- Datum: a lift's ball screw axis, where it leaves the upper end of its channel. This part closes that end, steadies the screw and stops the carriage.
- Channel: 60 mm wide, from 19 mm behind the axis to 12 mm in front. M3 threads sit 26 mm either side, 14 mm behind and 9 mm in front. The part must shift 0.2 mm each way, to line the screw up with its guide.
- Screw: held endways 410 mm below, ending 9 mm above the channel. Its bearing, 13 mm across, lies from 1 to 6 mm and must follow the screw's growth with heat.
- Two buffers on M3 studs, 6 mm either side and 17 mm in front, take 930 N together at worst.
- A flat plate lies on top, held by M4 screws 17 mm either side, 10 mm behind and 8 mm in front.
- A cover rests 23 mm in front, on M3 screws 12 mm either side and 5 mm up.
- Yearly need: 60.

One milled block of 6061, 60 x 42 x 10 mm, does all five jobs. It reaches from the channel's back to the cover's seat, 19 + 23 = 42 mm.

- **Bearing:** the 13 mm bore runs right through, without a shoulder, so the bearing can slide. If the screw warms by 20 °C more than the channel, it grows 410 x 12e-6 x 20 = 0.1 mm; 1 mm is free between its end and the plate on top. The bore is cut in one set-up with the face on the channel, so it stands square.
- **Alignment:** 3.4 mm holes give the M3 screws 0.2 mm of play each way.
- **Flat top:** those screws' heads are sunk 3.5 mm, so the plate lies flat.
- **Stop load:** the buffers push 36 mm from the rear edge and the front screws hold at 28 mm. If these two took it all, each would bear 930 x 36 / (2 x 28) = 600 N, which an M3 carries.
- **Threads:** those for buffers and plate go through the full 10 mm.

The model, in FreeCAD:

```python
"""End block. The tail bearing floats in its bore, so the screw can grow with heat.

The origin is on the screw's axis at the channel's upper end; -x points up and +z to the front.
"""

import math
import FreeCAD as App
import Part
from FreeCAD import Vector

PITCH = {2.5: 0.45, 3: 0.5, 4: 0.7, 5: 0.8, 6: 1.0}
CLEARANCE = {2.5: 2.9, 3: 3.4, 4: 4.5, 5: 5.5, 6: 6.6}
COUNTERBORE = {2.5: 5, 3: 6, 4: 8, 5: 9.5, 6: 11}
TAIL_BEARING = (6, 13, 5)
LEAD_IN = 0.3
BASE_T = 12
AXIS_Z = 31
BODY_W = 60
BODY_BOTTOM = BASE_T - AXIS_Z
END_SCREWS = [(y, z) for y in (-26, 26) for z in (-14, 9)]
COVER_Z = 23
END_BLOCK_T, END_SCREW_SINK = 10, 3.5
TOP_SCREWS = [(y, z) for y in (-17, 17) for z in (-10, 8)]
END_COVER_SCREWS = [(-END_BLOCK_T / 2, y) for y in (-12, 12)]
BUFFER_Z = 17
BUFFER_THREAD = 3
BUFFER_SPOTS = [(y, BUFFER_Z) for y in (-6, 6)]  # a pair gives 2.8 under the peak thrust; the carriage's guide blocks would meet this block after 5.5
CENTRE = [(0, 0)]


def on_x(x, spots=CENTRE, way=1):
    """Places at (y, z) on a face square to x, each with the direction out of that face."""
    return [(Vector(x, y, z), Vector(way, 0, 0)) for y, z in spots]


def on_z(z, spots):
    return [(Vector(x, y, z), Vector(0, 0, 1)) for x, y in spots]


def holes(places, d, depth):
    return [Part.makeCylinder(d / 2, depth, p, out * -1) for p, out in places]


def drilled(places, d, depth):
    """Blind holes that end in the point of a 118 degree drill."""
    point = d / 2 / math.tan(math.radians(59))
    return holes(places, d, depth) + [
        Part.makeCone(d / 2, 0, point, p - out * depth, out * -1) for p, out in places
    ]


def tapped(places, m, depth):
    """Blind threads, drilled three pitches deeper."""
    return drilled(places, m - PITCH[m], depth + 3 * PITCH[m]) + holes(places, m, depth)


def lead_ins(places, d):
    return [Part.makeCone(d / 2 + LEAD_IN, d / 2, LEAD_IN, p, out * -1) for p, out in places]


def seats(places, d, depth):
    """H7 bores for bearings and pilots."""
    return holes(places, d, depth) + lead_ins(places, d)


def counterbored(places, m, sink, depth):
    return holes(places, CLEARANCE[m], depth) + holes(places, COUNTERBORE[m], sink)


part = Part.makeBox(
    END_BLOCK_T, BODY_W, COVER_Z - BODY_BOTTOM, Vector(-END_BLOCK_T, -BODY_W / 2, BODY_BOTTOM)
)
tools = seats(on_x(0), TAIL_BEARING[1], END_BLOCK_T)
tools += counterbored(on_x(-END_BLOCK_T, END_SCREWS, -1), 3, END_SCREW_SINK, END_BLOCK_T)
tools += holes(on_x(0, TOP_SCREWS), 4, END_BLOCK_T)
tools += holes(on_x(0, BUFFER_SPOTS), BUFFER_THREAD, END_BLOCK_T)
tools += tapped(on_z(COVER_Z, END_COVER_SCREWS), 3, 7)
for tool in tools:
    part = part.cut(tool)

result = part.removeSplitter()
Part.show(result)
```
